The brush unit of a floor robot floats on two pivots. This piece carries the right-hand pivot and is screwed to the end of the unit's frame. Origin: the brush's axis, on the frame's end face; distances outward are from that face.

- Frame: pilot holes for two 2.9 mm screws, 25.5 mm ahead of and behind the axis, 1 mm below it.
- Pivot: 43 mm ahead and 5 mm up. Its bearing is a 4.2 mm hole, split level with the pivot so that the unit can be laid in from above: the lower half is in the body, from 17 to 21 mm outward, the upper half in the wheel's housing, from 18.5 to 20.5 mm, which is screwed on afterwards. A wheel turns from 22 mm on.
- The brush's bearing block, 14 mm square and centred on the axis, passes through this piece and drops out downward when the brush is cleaned.
- Swing: 8 degrees, upward from rest. At rest this piece's rear end stands on the body's floor, which lies 6 mm below the axis.
- Load: 12 N lengthwise on the pivot, when the unit catches on a sill and the robot pushes.
- Quantity: 60,000 a year.

A plate with a stub axle does this, moulded in ABS as one piece, in a mould of two halves. Making the axle part of the plate saves a pin and its assembly.

The plate is 2.5 mm thick. A notch 14.2 mm wide, open below, lets the bearing block out; at least 4.3 mm of plate bridges it.

The stub is 4 mm thick and 3.9 mm long. It stands on a boss 8 mm across, whose shoulder leaves 0.3 mm of side play. The boss is cored from behind to keep its walls near 2 mm; the stub itself is solid.

The weakest section is at the root of the 9 mm wide neck between front screw and pivot, where the screw's 3.2 mm hole leaves 5.8 mm. The load bends it sideways: 12 N × 17.5 mm / (5.8 × 2.5² / 6) = 35 MPa. That is about four fifths of what ABS bears, a thin margin, but enough for a rare snag.

The model, in CadQuery:

```python
"""Roller arm."""

import math
import cadquery as cq

WALL = 2
DRAFT = 0.6  # degrees
CLEAR = 3.2
LEDGE_Z = 22
CURB_Z = LEDGE_Z + WALL
PIVOT_D = 4
WHEEL_SLOT = (-42, 60.5, 98, 136.5)
ROLLER_X, ROLLER_R = -29, 19
FRAME_PIVOT_X = 14
FRAME_Y = 77
FRAME_SCREW_X = 25.5
FRAME_SCREW_Z = 18
CAP_W = 14


def polar(r, angle, about=(0, 0)):
    return about[0] + r * math.cos(math.radians(angle)), about[1] + r * math.sin(math.radians(angle))


def bearing(a, b):
    return math.degrees(math.atan2(b[1] - a[1], b[0] - a[0]))


def belt(*wheels):
    """The outline of a belt round wheels (centre, radius), listed anticlockwise."""
    after = [*wheels[1:], wheels[0]]
    ways = [bearing(a, b) - math.degrees(math.acos((r - s) / math.dist(a, b))) for (a, r), (b, s) in zip(wheels, after)]
    centre, radius = wheels[0]
    outline = cq.Workplane("XY").moveTo(*polar(radius, ways[-1], centre))
    for (a, r), (b, s), way, last in zip(wheels, after, ways, [ways[-1], *ways]):
        outline = outline.threePointArc(
            polar(r, last + (way - last) % 360 / 2, a), polar(r, way, a)
        ).lineTo(*polar(s, way, b))
    return outline.close()


def slot(a, b, width):
    return belt((a, width / 2), (b, width / 2))


FRAME_SCREWS = [(ROLLER_X + s * FRAME_SCREW_X, FRAME_SCREW_Z) for s in (-1, 1)]


def on_right(at):
    return at[0] - ROLLER_X, at[1] - ROLLER_R


FRAME_PIVOT = (FRAME_PIVOT_X, CURB_Z)
TRUNNION_END = WHEEL_SLOT[2] - 0.4 - FRAME_Y

rear, front = map(on_right, FRAME_SCREWS)
pivot, shoulder = on_right(FRAME_PIVOT), WHEEL_SLOT[2] - 4.3 - FRAME_Y

cap_notch = (
    cq.Workplane("XY")
    .box(CAP_W + 0.2, ROLLER_R + CAP_W / 2 + 0.1, 2.5, centered=(True, False, False))
    .translate((0, -ROLLER_R, 0))
)
side = (
    belt((rear, 5), (front, 4.5), ((0, 4), 10)).extrude(2.5)
    .union(slot(front, pivot, 9).extrude(2.5))
    .cut(cap_notch)
)
post = cq.Workplane("XY", origin=(*pivot, 2.5)).circle(8 / 2).extrude(shoulder - 2.5, taper=DRAFT)
trunnion = cq.Workplane("XY", origin=(*pivot, shoulder)).circle(PIVOT_D / 2).extrude(TRUNNION_END - shoulder)
core = cq.Workplane("XY", origin=(*pivot, 0)).circle(4 / 2).extrude(shoulder - WALL, taper=DRAFT)
screw_holes = cq.Workplane("XY").pushPoints([rear, front]).circle(CLEAR / 2).extrude(2.5)

arm = side.union(post).union(trunnion).cut(core).cut(screw_holes)

result = arm
```
